A door link turns by up to 43 degrees about this part's axis, and the part also carries the door's weight. Heights count up from the link's top face.

The link is 10 mm thick steel with an M8 thread on the pivot's axis. Above it is a bearing block with two plastic bushes of 12 mm bore. The lower bush's 20 mm flange has its underside at 7 mm; the upper bush's flange ends at 29 mm. The lower flange sits in a 20.2 mm hole in a steel plate whose underside is at 3 or 4 mm.

Someone pressing on the open door tilts the pivot with 16 N m. It must not loosen from the link, and the bushes must never be squeezed end to end.

No grease, indoor air, thousands of strokes a year. Each robot has eight, so 6,400 a year.

The sleeve must be clamped hard to the link while the bushes stay free. An M8 screw through an 8.2 mm bore presses it down on the link, so the clamping force runs through steel only.

A collar, 19 mm across and 6.8 mm high, gives the foot its width against tilting. It passes the 20.2 mm hole and ends 0.2 mm under the lower flange. The journal above is 22.5 mm long and ends 0.3 mm over the upper flange. Together that is 0.5 mm of end play, whatever the screw's tightness.

The journal is 11.96 mm across for the 12 mm bushes. Its wall is only 1.9 mm: 16 N m on this section is about 122 MPa without help from the screw. Hence 42CrMo4, turned in one set-up so that collar face and journal are square, then nickel-plated for a smooth running surface.

CAD program (CadQuery, mm):

```python
"""Pivot sleeve. An M8 screw draws its collar down on the guide link."""

import cadquery as cq

LEAD_IN = 0.5
COLLAR = (19, 6.8)
JOURNAL = (11.96, 22.5)
SLEEVE_BORE = 8.2

(collar, high), (d, length) = COLLAR, JOURNAL

result = (
    cq.Workplane("XY")
    .circle(collar / 2)
    .extrude(high)
    .faces(">Z")
    .workplane()
    .circle(d / 2)
    .extrude(length)
    .faces(">Z")
    .edges()
    .chamfer(LEAD_IN)
    .faces(">Z")
    .workplane()
    .hole(SLEEVE_BORE)
)
```
